This plate carries a small laser mirror and is tilted by hand, 2 degrees each way about two axes.

Take the mirror's centre as x = y = 0. A fixed plate lies behind yours with a 4 mm gap. Between them, an 8 mm ball at (−17, 17) is the pivot; its centre is 2 mm from the fixed plate's face. Two screw tips with 5 mm balls push at (−17, −17) and (17, 17), with their centres 3 mm from that face. The first meets a grooved hard pad, 8 × 3.5 mm, and the second a flat sapphire pad, 8 × 2 mm.

Two springs pull your plate back, about 17 N each, through M4 screws at (−4, 16) and (−16, 4). The mirror is 25.4 mm across and 6 mm thick, and is bonded in front. Keep within 60 mm square. Two a year, for a laboratory.

The mirror's aim depends on how three contact points lie to each other, so I mill the pivot's cone and both pad seats in one holding. The plate is 6061, 50 mm square and 10 mm thick, anodised black against stray light.

The ball sits in a 90 degree cone 3.7 mm deep, which puts its centre midway in the gap. The pad seats are 8.1 mm across and 3.5 mm deep. The flat pad's face then lies 1.5 mm inside, just where the second tip reaches; the grooved pad ends flush.

The springs pull at a mean point 7 mm from the ball along each arm of 34 mm, so the ball keeps 59% of the force and each tip 21%. The M4 threads run right through.

At full tilt on both axes the far corner moves at most 2.9 mm, within the 4 mm gap. A recess 1.5 mm deep centres the mirror.

The model, in FreeCAD:

```python
"""Small tilting plate."""

import math
import FreeCAD as App
import Part
from FreeCAD import Vector

UP, DOWN = Vector(0, 0, 1), Vector(0, 0, -1)
LEAD_IN = 0.5
BOND = 0.1  # play across a bonded seat
MID_OPTIC = 25.4
MOUNT_GAP = 4
FRONT_T = 10
MIRROR_RECESS = 1.5
PIVOT_D = 8
PIVOT_Z = 2
PIVOT_RELIEF = 4.5
TIP_D = 5
TIP_Z = 3
SMALL_MOUNT = dict(side=50, corner=4, pivot=(-17, 17), drives=[(-17, -17), (17, 17)], springs=[(-4, 16), (-16, 4)], optic=MID_OPTIC)
HARD_PAD_D, HARD_PAD_T = 8, 2
PAD_SEAT = TIP_Z + TIP_D / 2 - MOUNT_GAP + HARD_PAD_T


def holes(shape, d, places, way, depth):
    """Flat-bottomed holes from each place along way."""
    for place in places:
        shape = shape.cut(Part.makeCylinder(d / 2, depth, place, way))
    return shape


def seats(shape, d, places, way, depth):
    """Holes that a fitted part enters, with a lead-in at their mouths."""
    shape = holes(shape, d, places, way, depth)
    for place in places:
        shape = shape.cut(Part.makeCone(d / 2 + LEAD_IN, d / 2, LEAD_IN, place, way))
    return shape


def level(points, z):
    return [Vector(x, y, z) for x, y in points]


def plate(side, thickness, radius):
    """A square plate centred on the origin, with round corners."""
    box = Part.makeBox(side, side, thickness, Vector(-side / 2, -side / 2, 0))
    corners = [e for e in box.Edges if e.BoundBox.ZLength > thickness / 2]
    return box.makeFillet(radius, corners)


def cone_depth(ball, centre_above):
    """Depth of a 90 degree cone or groove in which a ball's centre stands so far above the face."""
    return ball / 2 * math.sqrt(2) - centre_above


PIVOT_CONE = cone_depth(PIVOT_D, PIVOT_Z)
mount = SMALL_MOUNT

part = plate(mount["side"], FRONT_T, mount["corner"])
pivot = level([mount["pivot"]], 0)
part = part.cut(Part.makeCone(PIVOT_CONE, 0, PIVOT_CONE, pivot[0], UP))
part = holes(part, PIVOT_RELIEF, pivot, UP, PIVOT_RELIEF)
part = seats(part, HARD_PAD_D + BOND, level(mount["drives"], 0), UP, PAD_SEAT)
part = seats(part, mount["optic"] + BOND, [Vector(0, 0, FRONT_T)], DOWN, MIRROR_RECESS)
# M4 threads at their major diameter
part = holes(part, 4, level(mount["springs"], 0), UP, FRONT_T)

result = part.removeSplitter()
Part.show(result)
```
